- Purpose: one of four fixing points that hold a steel oil tank upright against the wall of a vehicle body.
- The tank's wall is 2 mm thick, with oil behind it. Nothing may leak, even with the screw taken out.
- The body's wall is 4 mm thick and stands 3 mm in front of the tank's wall. That gap must be kept when the screw is tight.
- An M8 × 16 screw comes through a 9 mm hole in the body's wall, from the far side.
- Pull on each point: about 1 kN when the full tank is jolted.
- Hydraulic oil inside, rain and mud outside.
- Eight a year.

The screw has to hold in a 2 mm wall without opening the tank, so the thread goes into a blind boss. It is turned from S235 bar, which welds readily to the tank.

An 18 mm spigot passes through the wall and reaches 22 mm in from its outer face. A 26 mm collar, 3 mm thick, stays outside. It fills the gap exactly, so the screw clamps metal on metal and doesn't pull the sheet.

The M8 hole is 18 mm deep from the collar's face. After the body's 4 mm wall the screw enters by 12 mm, one and a half diameters, and can't bottom. Seven millimetres of solid steel remain between the hole and the oil. The thread is tapped after welding, since the heat would distort it.

The model, in FreeCAD:

```python
"""Tank boss. Blind, so that the screw stays out of the oil."""

import FreeCAD as App
import Part
from FreeCAD import Vector

HULL_REAR = -192
TANK_FRONT = -195


def half_section(points):
    """The section of a turned piece through (r, z)."""
    corners = [Vector(r, 0, z) for r, z in points]
    return Part.Face(Part.makePolygon(corners + corners[:1]))


BOSS_COLLAR, BOSS_FLOOR = HULL_REAR - TANK_FRONT, 15
points = [(0, -22), (9 - 1, -22), (9, -22 + 1), (9, 0), (13, 0), (13, BOSS_COLLAR), (4, BOSS_COLLAR), (4, -BOSS_FLOOR), (0, -BOSS_FLOOR)]

piece = half_section(points).revolve(Vector(0, 0, 0), Vector(0, 0, 1), 360)

result = piece
Part.show(result)
```
